Camera gimbal, 0.45 kg, hung on rubber under a drone: we need the plate between the rubber and the first motor. Datum: the motor's axis, y aft.

Six rubber dampers sit at x ±42, y -20, 0 and 20. Each buttons into a 7 mm hole, with a groove for 1.5 mm sheet and a lip 13.5 across. The motor hangs below, 33.5 across, with a 16 mm spigot 1 high. Its M2 screws are on radius 12.5 at 90, 210 and 330°, and its wires come up at radius 12, 30°, in a 3 mm sleeve. A round housing, 34.5 across, stands on top under the same screws. An M2.5 screw at (0, -20.5) serves as end stop for the turning arm. Two safety ties, 2.5 wide, pass through at x ±31, y 0.

Reckon with twice the weight, 9 N. 150 a year, outdoors.

The dampers' groove asks for 1.5 mm sheet, so this is 1.52 mm 7075-T6, cut by laser and anodised. It is 98 x 54 with 7 mm corners, which supports the dampers' lips out to the edge.

Weight on the rubber is weight to carry, so I cut the long sides in to a waist of 47 between the damper rows. Two windows of 12 x 32 at x ±27 lighten it further, and the safety ties pass through them. Beside each window two strips of 7.5 remain. Half the load, 4.5 N, acts 21 mm from the window's inner edge, and bends them at 16 MPa.

The middle hole is 16.2, so the spigot centres the motor. The screws get 2.2 holes, the wires' sleeve 3 and the stop screw 2.7.

CAD program (CadQuery, mm):

```python
"""Lower damper plate."""

import math
import cadquery as cq

CLEAR = {2: 2.2, 2.5: 2.7, 3: 3.4}  # clearance holes by thread
SHEET = 1.52
DAMPER_X = 42
DAMPER_NECK = 7
DAMPERS = [(s * DAMPER_X, y) for s in (-1, 1) for y in (-20, 0, 20)]
DAMPER_PLATE_W = 98
LOWER_L = 54
LOWER_WAIST = 47
LOWER_BAY = 66
DAMPER_CORNER = 7
YAW_STOP_R = 20.5
GM_SPIGOT_D = 16
GM_STATOR_R = 12.5
GM_LEAD_R = 12
GM_LEAD_ANGLE = 30
GM_LEAD_HOLE = 3
GM_SCREW_ANGLES = (90, 210, 330)
GM_STATOR_HOLES = [(GM_STATOR_R * math.cos(math.radians(a)), GM_STATOR_R * math.sin(math.radians(a))) for a in GM_SCREW_ANGLES]
GM_LEAD = (GM_LEAD_R * math.cos(math.radians(GM_LEAD_ANGLE)), GM_LEAD_R * math.sin(math.radians(GM_LEAD_ANGLE)))

bay_y = (LOWER_WAIST + 20) / 2
bays = (
    cq.Workplane("XY")
    .pushPoints([(0, -bay_y), (0, bay_y)])
    .rect(LOWER_BAY, 20)
    .extrude(SHEET)
    .edges("|Z")
    .fillet(DAMPER_CORNER)
)
windows = (
    cq.Workplane("XY")
    .pushPoints([(-27, 0), (27, 0)])
    .rect(12, 32)
    .extrude(SHEET)
    .edges("|Z")
    .fillet(4)
)

plate = (
    cq.Workplane("XY")
    .box(DAMPER_PLATE_W, LOWER_L, SHEET, centered=(True, True, False))
    .edges("|Z")
    .fillet(DAMPER_CORNER)
    .cut(bays)
    .cut(windows)
    .faces(">Z")
    .workplane(origin=(0, 0, SHEET))
    .hole(GM_SPIGOT_D + 0.2)
)
for d, places in (
    (DAMPER_NECK, DAMPERS),
    (CLEAR[2], GM_STATOR_HOLES),
    (GM_LEAD_HOLE, [GM_LEAD]),
    (CLEAR[2.5], [(0, -YAW_STOP_R)]),
):
    plate = plate.pushPoints(places).hole(d)

result = plate
```
